- Cover of the red tail lamp on a robotic mower; people should read it as a row of eight lights.
- It stands on an upright chassis wall. Datum: the wall's outer face, at the lamp's centre; z outward.
- Lamp board on the wall: 142 × 21 mm, 1.6 mm thick, eight red LEDs in a row, 15.5 mm apart.
- Clearance holes for 3.5 mm screws at (±66, 0), through wall and board, driven from inside. The screws stand 8.4 mm past the board.
- Foam seal round the board: 152 × 30 mm, corners 8, 4 mm wide; 3 mm thick, to be squeezed to 2.
- Room: the outer shell starts at z 27 and can come 10 mm closer.
- Sun, hose jets, knocks from tools.
- 8,000 a year.

One red translucent moulding can be lens, housing and seal face at once. I choose polycarbonate, since it takes knocks that would crack acrylic. It must be a UV-stabilised grade, because the sun yellows plain polycarbonate and makes it brittle.

It is a shallow box on the seal's outline, 152 × 30 mm, with 2.4 mm sides and a 2 mm front. Eight raised oval frames, 14.4 × 9 mm and 1 mm high, stand at the LEDs' pitch, so each light has its own border without separate lenses. The whole reaches z 13, which leaves 4 mm when the shell is pushed fully in.

Two bosses inside land on the board at z 1.6. They hold the board and stop the rim at z 2, so the foam is squeezed by the same 1 mm each time. Their holes are 9 mm deep and blind, so no water gets in along a screw. They are 3.1 mm at the mouth and taper to 2.9 at the bottom, because a 3.5 mm thread-forming screw in polycarbonate needs about 0.85 × 3.5 = 3.0 mm. With 2.8 mm at the mouth and 2.6 at the bottom, the boss might crack in time. The front edge is rounded 2.5 mm, and the sides have 2° of draft for a straight pull.

CAD program (CadQuery, mm):

```python
"""Rear lens."""

import math
import cadquery as cq

BOSS = 7.2
PILOT = 3.1  # at the mouth; the taper makes it 0.85 x 3.5 at mid-depth, for polycarbonate


def outline(width, length, radius, grow=0.0):
    """A rounded rectangle, moved outward by grow."""
    return cq.Sketch().rect(width + 2 * grow, length + 2 * grow).vertices().fillet(radius + grow)


def prism(size, start, end, grow=0.0, draft=0.0):
    """The outline, drawn from start to end; it narrows by the draft on the way."""
    height = end - start
    foot = outline(*size, grow)
    head = outline(*size, grow - height * math.tan(math.radians(draft)))
    return (
        cq.Workplane("XY", origin=(0, 0, start))
        .placeSketch(foot, head.moved(cq.Location((0, 0, height))))
        .loft(ruled=True)
    )


def pegs(places, d, start, end, draft=0.0):
    """Round bosses or holes, d across at start; they narrow by the draft towards end."""
    length = end - start
    cone = cq.Solid.makeCone(d / 2, d / 2 - length * math.tan(math.radians(draft)), length)
    return cq.Workplane("XY", origin=(0, 0, start)).pushPoints(places).eachpoint(lambda loc: cone.moved(loc))


GASKET_GAP = 2
BOARD = 1.6
REAR_LAMP_SCREW = 66

LENS_GASKET = (152, 30, 8, 4)
REAR_LENS, OVALS, OVAL_PITCH = (*LENS_GASKET[:3], 12), 8, 15.5

*size, top = REAR_LENS
screws = [(-REAR_LAMP_SCREW, 0), (REAR_LAMP_SCREW, 0)]

ovals = (
    cq.Workplane("XY", origin=(0, 0, top))
    .rarray(OVAL_PITCH, 1, OVALS, 1)
    .slot2D(14.4, 9)
    .rarray(OVAL_PITCH, 1, OVALS, 1)
    .slot2D(10.4, 5)
    .extrude(1)
)

result = (
    prism(size, GASKET_GAP, top, draft=2)
    .faces(">Z")
    .edges()
    .fillet(2.5)
    .cut(prism(size, GASKET_GAP, top - 2, -2.4, 2))
    .union(pegs(screws, BOSS, BOARD, top - 1, -0.5))
    .cut(pegs(screws, PILOT, BOARD, BOARD + 9, 0.5))
    .union(ovals)
)
```
